- Carries a mobile robot's control electronics; 40 a year.
- Datum: the front edge of the service opening above, on the centre line; x forward. The opening is 468 wide and 700 long, with corners of radius 30. The loaded plate must come out through it.
- Supports: M4 spacers at x -166 and +30, y ±100.
- Two fixed 16 mm posts at x +30, y ±60 run from chassis to deck.
- Free room: x -415 to +150, but for the drive wheels' tyres: from y ±215 outward, between x -328 and -240, they stand up to 10 mm above the spacers' tops. The deck lies 132 mm above these tops.
- Devices, about 2 kg, with two M4 each across corners: computer 180 x 115 (holes 150 x 90), safety controller 110 x 90 (86 x 66), converter 50 x 90 (0 x 70).
- Boards on four M3 standoffs each: 120 x 80 (110 x 70) and 90 x 60 (80 x 50).
- A cable bundle from below comes up near x 0, through up to 150 x 28 mm.
- Dry, inside covers.

The way out decides the shape. The plate is 460 wide, which leaves 4 mm on each side in the opening, and runs from x -180 to +90. It must first be lifted 12 mm, to pass over the tyres, and then slide back at least 100 mm: 90 to bring its front edge level with the opening's, and 10 more before its corners, of radius 8, clear the opening's rounded ones. The two posts stand in its way. So a notch 142 wide, open to the front, lets it draw off them; it clears each post by 3 mm.

For 2 kg on four spacers, flat 2 mm 5052 is enough. Laser cutting makes outline and holes in one go, with no bend and no coating.

The computer lies on the right, the safety controller and the converter on the left, and both boards in the middle behind the notch. Devices are screwed from below; the boards' standoffs are pressed into 4.2 mm holes. A slot 150 x 28 brings the cables up at x -2, with a rubber grommet. The strip between slot and notch is only 7 mm wide, and is the weak spot.

CAD program (build123d, mm):

```python
"""Electronics plate. Open toward the posts in front, so that it slides back and lifts out through the opening above.
X counts from the middle of the opening, 350 behind the brief's datum; z = 0 is the plate's underside."""

from build123d import *

SKIN = 2
AXLE_X = 66
WHEEL_TUBE = 118
BAY_TUBE = 314
DECK_TAP_Y = 100
POST_D = 16
HEEL_POSTS = [(AXLE_X + BAY_TUBE, s * 60) for s in (1, -1)]  # the two fixed posts that the notch clears
SHELF_X = (170, 440)
SHELF_W = 460
SHELF_SLOT = (348, 28, 150)
SHELF_POSTS = [(AXLE_X + x, s * DECK_TAP_Y) for x in (WHEEL_TUBE, BAY_TUBE) for s in (1, -1)]
COMPUTER = ((180, 115, 55), (150, 90), [(335, -172)])
SAFETY_UNIT = ((110, 90, 70), (86, 66), [(300, 172)])
CONVERTER = ((50, 90, 30), (0, 70), [(405, 172)])
ON_SHELF = (COMPUTER, SAFETY_UNIT, CONVERTER)
IO_BOARD = ((120, 80), (110, 70), (265, 45))
SONAR_BOARD = ((90, 60), (80, 50), (265, -52))
PASS = {3: 3.4, 4: 4.5, 5: 5.5, 6: 6.6, 8: 9}
X, Y, Z = Vector(1, 0, 0), Vector(0, 1, 0), Vector(0, 0, 1)
SIDES = (1, -1)
UP = (Align.CENTER, Align.CENTER, Align.MIN)
CUT = Mode.SUBTRACT


def outline(*corners):
    """A face through corners (x, y) or (x, y, radius)."""
    with BuildSketch(mode=Mode.PRIVATE) as face:
        Polygon(*[c[:2] for c in corners], align=None)
        for x, y, r in [c for c in corners if len(c) == 3 and c[2]]:
            fillet(face.vertices().sort_by_distance((x, y, 0))[0], r)
    return face.sketch


def rect(x0, x1, y0, y1, r=0):
    return outline((x0, y0, r), (x1, y0, r), (x1, y1, r), (x0, y1, r))


def slot(length, width, x=0, y=0, angle=0):
    with BuildSketch(mode=Mode.PRIVATE) as face:
        with Locations((x, y)):
            SlotOverall(length, width, rotation=angle)
    return face.sketch


def prism(face, axis, start, end, mode=Mode.ADD):
    """Extrudes a sketch along an axis. Its coordinates are (y, z) for X, (x, z) for Y and (x, y) for Z."""
    plane = Plane.YZ.offset(start) if axis is X else Plane.XZ.offset(-start) if axis is Y else Plane.XY.offset(start)
    extrude(plane * face, amount=abs(end - start), dir=axis if end > start else -axis, mode=mode)


def facing(point, way):
    """The place at point whose Z points along way."""
    return Location(Plane(point, z_dir=way))


def holes(points, way, d, depth, sink=0):
    """Holes that start at points and run along way; sink is the width of a 90 degree countersink."""
    with Locations(*[facing(p, way) for p in points]):
        Cylinder(d / 2, depth, align=UP, mode=CUT)
        if sink:
            Cone(sink / 2, d / 2, (sink - d) / 2, align=UP, mode=CUT)


def grid(dx, dy, x=0, y=0):
    return [(x + a * dx / 2, y + b * dy / 2) for a in SIDES for b in SIDES]


def level(points, z):
    return [(x, y, z) for x, y in points]


def box_screws(unit):
    """The two screws, across corners, of each copy of a bought box."""
    _, (dx, dy), places = unit
    return [(x + s * dx / 2, y + s * dy / 2) for x, y in places for s in SIDES]


def board_holes(board):
    return grid(*board[1], *board[2])


STANDOFF_D = 4.2

(x, w, h), (heel_x, heel_y), room = SHELF_SLOT, HEEL_POSTS[0], POST_D / 2 + 3
with BuildPart() as part:
    prism(rect(*SHELF_X, -SHELF_W / 2, SHELF_W / 2, 8), Z, 0, SKIN)
    prism(slot(h, w, x, 0, 90), Z, 0, SKIN, CUT)
    prism(rect(heel_x - room, SHELF_X[1] + room, -heel_y - room, heel_y + room, 6), Z, 0, SKIN, CUT)
    holes(level(SHELF_POSTS + [p for unit in ON_SHELF for p in box_screws(unit)], 0), Z, PASS[4], SKIN)
    holes(level(board_holes(IO_BOARD) + board_holes(SONAR_BOARD), 0), Z, STANDOFF_D, SKIN)

result = part.part
```
